Around the control panel of a laboratory freezer goes a frame that covers the bare border and guards the edge of a glued film, 265 x 61 mm with 11.5 mm corners and 0.4 mm thick, against cloths with detergent or 70 % ethanol. The film lies on flat 1 mm steel, which from the film's centre runs 51 mm down to a bend and 209 mm to the right; the steel has 3.4 mm holes 110 mm to each side and 38.5 mm up and down, through which 2.9 x 6.5 mm tapping screws come from behind. The frame carries no load beyond wiping and knocks, and 2,000 are needed a year.

No screw should show on a face that is wiped, so the frame is held from behind, by four bosses moulded inside it. That and 2,000 a year suit injection moulding in ABS; its resistance to ethanol is to be tested.

The frame is 296 x 92 mm, with a rim 15 mm wide and 8 mm high. A solid rim of that section would sink as it cools, so it is hollow and open at the back, with 1.8 mm walls. The bosses stand in the middle of the rim. They have a 2.4 mm bore, 6.2 mm deep, and the screws enter by 5.5 mm.

The opening is 266 x 62 mm with 12 mm corners, 0.5 mm clear of the film all round. It widens toward the front by 3° a side, and the outside tapers by 1.5°, so the frame leaves the mould. The front edges are rounded to 2.5 mm, which lets a cloth slide over. Two opposite corners have a 26 mm radius, the others 3 mm.

The model, in build123d:

```python
"""Bezel."""

from build123d import *

def grid(us, vs):
    return [(u, v) for u in us for v in vs]


def span(size, middle=0):
    return middle - size / 2, middle + size / 2


BEZEL_W, BEZEL_H, BEZEL_T, BEZEL_RIM, BEZEL_WALL = 296, 92, 8, 15, 1.8
BEZEL_SCREWS = grid(span(220), span(BEZEL_H - BEZEL_RIM))


def pad(size, radius, ends, centre=(0, 0), plane=Plane.XY, mode=Mode.ADD, taper=0):
    with BuildSketch(plane.offset(ends[0])) as section, Locations(centre):
        RectangleRounded(*size, radius)
    extrude(section.sketch, ends[1] - ends[0], taper=taper, mode=mode)


def window(size, radius, ends, centre=(0, 0), plane=Plane.XY, taper=0):
    pad(size, radius, ends, centre, plane, Mode.SUBTRACT, taper)


def turned(*profile):
    """A round body about z, from (diameter, z) corners."""
    with BuildSketch(Plane.XZ) as section:
        Polygon([(d / 2, z) for d, z in profile], align=None)
    revolve(section.sketch, Axis.Z)


def round_part(*profile):
    with BuildPart() as part:
        turned(*profile)
    return part.part


def screw_bosses(points, mouth, root):
    """Cored and drafted, for 2.9 tapping screws."""
    draft = (root - mouth) / 50
    boss = round_part((2.4, mouth), (5.8, mouth), (5.8 + draft, root), (2.4 - draft, root))
    with Locations(points):
        add(boss)


def bezel_ring(inset, height):
    """The frame, with two square and two round corners."""
    with BuildPart() as ring:
        with BuildSketch() as outline:
            corners = Rectangle(BEZEL_W - 2 * inset, BEZEL_H - 2 * inset).vertices()
            fillet([v for v in corners if v.X * v.Y > 0], 26 - inset)
            fillet([v for v in outline.vertices() if v.X * v.Y < 0], 3 - inset)
        extrude(amount=height, taper=1.5)
        rim = 2 * (BEZEL_RIM - inset)
        window((BEZEL_W - rim, BEZEL_H - rim), 12 + inset, (0, height), taper=-3)
    return ring.part


with BuildPart() as bezel:
    add(bezel_ring(0, BEZEL_T))
    fillet(bezel.edges().group_by(Axis.Z)[-1], 2.5)
    add(bezel_ring(BEZEL_WALL, BEZEL_T - BEZEL_WALL), mode=Mode.SUBTRACT)
    screw_bosses(BEZEL_SCREWS, 0, BEZEL_T - BEZEL_WALL)

result = bezel.part
```
